Housing of a robot joint's motor and gearing; 600 a year. Datum: where output axis z crosses port axis x.

- Reducer: Ø110 flange seated at z 40, Ø90 body 27.5 mm behind it, twelve M4 on Ø102, first at 15° from x.
- Stator Ø85 x 13, bonded, rear face at z -8.5. Brake Ø76 behind it.
- Shaft seal Ø112 x 6 in front. A clamp ring turns beyond z 62.5.
- Rear seam at z -51: Ø82 spigot with four M3 on Ø88 from 63°; cover with four M3 on Ø91 from 45°.
- Port face at x 90: lip Ø110, 4 mm thick, 15° flank to a Ø100 neck, 13 mm clear for a ring. Ø80 pilot bore; Ø5 dowel 45.5 mm rearward; Ø72 board 11.7 mm deep, three M2.5 on Ø64.
- Six leads run from port to a 16 mm notch in the spigot's flange.
- 219 Nm at worst; dust and splashes.

Everything here hangs on concentric seats, so I mill the housing from a 6061-T6 billet and finish the bores and port by turning.

The bores step down from the front: 112 mm for the seal, 110.5 round the reducer's flange, 90 for its body, 85.05 for the stator with its glue, then 82. Stator and reducer both go in from that end. Only the seal and the flange need width, so the head is Ø116 and tapers to a Ø102 body once the M4 holes have ended. That leaves 2 mm round the seal.

Behind the stator I open the bore to Ø96. The body wall is then 3 mm, and about 150 g is saved.

The port is a rounded bowl on the side. Its cavity stops 48 mm from the axis, 3 mm short of the reducer's bore. From there the leads run back in a 14 mm slot, open toward the bore. A ridge reaching 73 mm from the axis covers it with 6 mm of metal.

The part in CadQuery (millimetres):

```python
"""Large housing."""

from math import acos, atan2, cos, degrees, hypot, radians, sin, tan
import cadquery as cq

THREAD = {
    2.5: dict(pitch=0.45, core=2.05),
    3: dict(pitch=0.5, core=2.5),
    4: dict(pitch=0.7, core=3.3),
}
LEAD_IN = 0.5
BOND = 0.05  # glue gap on a diameter
BEVEL = 0.8  # on the rings' rims and the drives' heads
BLEND = 6.5  # between port and body, and inside the elbows
TAPER_R = 15  # where a drive's body swells toward its head

head_d, body_d, ridge, ridge_r, taper, out = 116, 102, 73, 24, (0, 24), 75
cover_m, cover_pcd = 3, 91
ring_w = 25
neck_d, lip_d, lip_t, pilot_d, dowel_d, dowel_pcd = 100, 110, 4, 80, 5, 91  # coupling under the ring
board_pcd, way_d, seal_d, seal_w = 64, 56, 112, 6
gear_d, gear_t, gear_pcd, gear_m, gear_screw = 110, 9, 102, 4, 16
gear_body, gear_depth, gear_out, gear_in = 90, 27.5, 21, 33.5
stator_d, stack, bore_d, recess_d = 85, 13, 82, 96
shield_pcd, slot_w, channel_x = 88, 14, 60
reach, bowl_r, bowl_round = 90, 56, 38

FLANK = 15
NEST = -1
BOARD_T = 1.6
MATED = 9.5
LEDGE = NEST + 2 * BOARD_T + MATED  # the female side's board seat
BOARD_M, BOARD_SCREW = 2.5, 6
DOWEL_L = 12
DOWEL_IN = 6
DOWEL_PLAY = 0.1
DOWEL_OUT = DOWEL_L - DOWEL_IN + 1
REAR = -51  # seam of housing and cover
FLANGE_T = 14
GEAR_SCREWS = 12
GEAR_START = 15
CHANNEL_TOP, RECESS_END, STATOR_SHOULDER = -5, -40, 3
SHIELD_START = 63
COVER_START = 45

shoulder = ring_w / 2 + 0.5  # from the mating plane to the body beside the ring
lip_root = lip_t + (lip_d - neck_d) / 2 * tan(radians(FLANK))
front = out - ring_w / 2 - 1
seat = out - FLANGE_T - gear_out
stack_z = seat - gear_in - 2 - stack
slot_floor = stack_z - 2


def polar(r, angle):
    return r * cos(radians(angle)), r * sin(radians(angle))


def bolt_circle(pcd, count, start=0):
    return [polar(pcd / 2, start + k * 360 / count) for k in range(count)]


def broken(points):
    """The points of a turned profile; a third number is a chamfer at that corner."""
    out = []
    for k, (r, z, *size) in enumerate(points):
        for other in (points[k - 1], points[(k + 1) % len(points)]) if size else ():
            share = size[0] / hypot(other[0] - r, other[1] - z)
            out.append((r + (other[0] - r) * share, z + (other[1] - z) * share))
        if not size:
            out.append((r, z))
    return out


def turned(points):
    """A profile of (radius, height) turned about Z."""
    return cq.Workplane("XZ").polyline(broken(points)).close().revolve(360, (0, 0, 0), (0, 1, 0))


def at_port(body):
    """Onto the port's coupling: z points into the housing."""
    return body.rotate((0, 0, 0), (0, 1, 0), -90).translate((reach, 0, 0))


def bores(plane, points, d, depth):
    """Drills that go in along the plane's normal."""
    return cq.Workplane(plane).pushPoints(points).circle(d / 2).extrude(depth)


def tap_depths(m, grip):
    """Depth of thread and of tap drill for a screw that goes in by grip."""
    thread = round(2 * (grip + 2 * THREAD[m]["pitch"]) + 0.49) / 2
    return thread, thread + round(4 * THREAD[m]["pitch"] + 0.49) / 2


def tapped(plane, points, m, grip):
    thread, drill = tap_depths(m, grip)
    return bores(plane, points, m, thread).union(bores(plane, points, THREAD[m]["core"], drill))


def reamed(plane, points, d, depth):
    return bores(plane, points, d, depth).union(bores(plane, points, round(d - 0.2, 1), depth + 0.5))


def pear(plane, r, ridge, ridge_r):
    """A drive's section: round, and drawn out toward the port to hold the cable way."""
    centre = ridge - ridge_r
    angle = degrees(acos((r - ridge_r) / centre))
    (ax, ay), (bx, by) = polar(r, angle), polar(ridge_r, angle)
    return (
        cq.Workplane(plane)
        .moveTo(ax, ay)
        .threePointArc((-r, 0), (ax, -ay))
        .lineTo(centre + bx, -by)
        .threePointArc((ridge, 0), (centre + bx, by))
        .close()
    )


def housing_skin():
    """Head, taper, ridged body and port bowl, run on past the faces that end them."""
    rim, low, high = reach - shoulder, -90, 95
    back = rim - bowl_round
    slope = atan2((head_d - body_d) / 2, taper[1] - taper[0])
    run = TAPER_R * tan(slope / 2)
    body = (
        cq.Workplane("XZ")
        .moveTo(0, low)
        .lineTo(body_d / 2, low)
        .lineTo(body_d / 2, taper[0] - run)
        .tangentArcPoint((body_d / 2 + run * sin(slope), taper[0] + run * cos(slope)), relative=False)
        .lineTo(head_d / 2, taper[1])
        .lineTo(head_d / 2, high)
        .lineTo(0, high)
        .close()
        .revolve(360, (0, 0, 0), (0, 1, 0))
    )
    body = body.union(
        pear(cq.Plane((0, 0, low)), body_d / 2, ridge, ridge_r).extrude(sum(taper) / 2 + 4 - low)
    )
    dx, dy = polar(bowl_round, 135)
    bowl = (
        cq.Workplane("XZ")
        .moveTo(back, bowl_r - bowl_round)
        .lineTo(back, 0)
        .lineTo(rim + 30, 0)
        .lineTo(rim + 30, bowl_r)
        .lineTo(rim, bowl_r)
        .threePointArc((rim + dx, bowl_r - bowl_round + dy), (back, bowl_r - bowl_round))
        .close()
        .revolve(360, (0, 0, 0), (1, 0, 0))
    )
    # the bowl's round meets the body in free curves; its rim and seam are circles
    return body.union(bowl).faces("%REVOLUTION").edges("not %CIRCLE").fillet(BLEND)


# from the board's ledge to the mouth
female_inside = [(way_d / 2, LEDGE), (pilot_d / 2, LEDGE), (pilot_d / 2, 1.4), (pilot_d / 2 + LEAD_IN, 0)]
female_outside = [(lip_d / 2, 0, LEAD_IN), (lip_d / 2, lip_t), (neck_d / 2, lip_root), (neck_d / 2, shoulder)]


def housing_inside():
    """Seal seat, room for the reducer's flange, its pilot, the stator's seat, the brake's room and the end shield's seat."""
    sealed, room, floor = front - seal_w, gear_d / 2 + 0.25, seat - gear_depth - 1
    stator, recess = (stator_d + BOND) / 2, stack_z - STATOR_SHOULDER
    return [
        (seal_d / 2, front, LEAD_IN), (seal_d / 2, sealed), (room, sealed), (room, seat),
        (gear_body / 2, seat, LEAD_IN), (gear_body / 2, floor),
        (stator, floor, LEAD_IN), (stator, stack_z), (bore_d / 2, stack_z),
        (bore_d / 2, recess), (recess_d / 2, recess), (recess_d / 2, RECESS_END),
        (bore_d / 2, RECESS_END), (bore_d / 2, REAR, LEAD_IN),
    ]


port_floor = gear_body / 2 + 3
rim, deep, past = reach - shoulder, reach - port_floor, head_d / 2 - 1

# planes to drill from, each looking into the housing
port = cq.Plane((reach, 0, 0), (0, 0, 1), (-1, 0, 0))
ledge = cq.Plane((reach - LEDGE, 0, 0), (0, 0, 1), (-1, 0, 0))
gear_seat = cq.Plane((0, 0, seat), (1, 0, 0), (0, 0, -1))
rear = cq.Plane((0, 0, REAR), (1, 0, 0), (0, 0, 1))

block = (
    cq.Workplane("XY")
    .box(200, 200, front - REAR, centered=(False, True, False))
    .translate((rim - 200, 0, REAR))
)
housing = housing_skin().intersect(block).faces(">Z").edges().chamfer(BEVEL)
housing = housing.union(at_port(turned([(0, 0), *female_outside, (0, shoulder)])))
housing = housing.cut(
    turned([
        (past, front), *housing_inside(), (bore_d / 2 + 1, REAR), (bore_d / 2 + 1, REAR - 1),
        (0, REAR - 1), (0, front + 1), (past, front + 1),
    ])
)
housing = housing.cut(at_port(turned([(0, 0), (0, deep), (way_d / 2, deep), *female_inside])))

# cable way along the ridge
housing = housing.cut(
    cq.Workplane(rear).center(channel_x / 2, 0).slot2D(channel_x + slot_w, slot_w).extrude(slot_floor - REAR)
)
housing = housing.cut(bores(rear, [(channel_x, 0)], slot_w - 1, CHANNEL_TOP - REAR))

housing = (
    housing
    .cut(tapped(gear_seat, bolt_circle(gear_pcd, GEAR_SCREWS, GEAR_START), gear_m, gear_screw - gear_t))
    .cut(tapped(rear, bolt_circle(shield_pcd, 4, SHIELD_START), 3, 5))
    .cut(tapped(rear, bolt_circle(cover_pcd, 4, COVER_START), cover_m, 2 * cover_m))
    # one dowel, so that the contacts meet one way only
    .cut(reamed(port, bolt_circle(dowel_pcd, 1, 180), dowel_d + DOWEL_PLAY, DOWEL_OUT))
    .cut(tapped(ledge, bolt_circle(board_pcd, 3), BOARD_M, BOARD_SCREW - BOARD_T))
)

result = housing
```
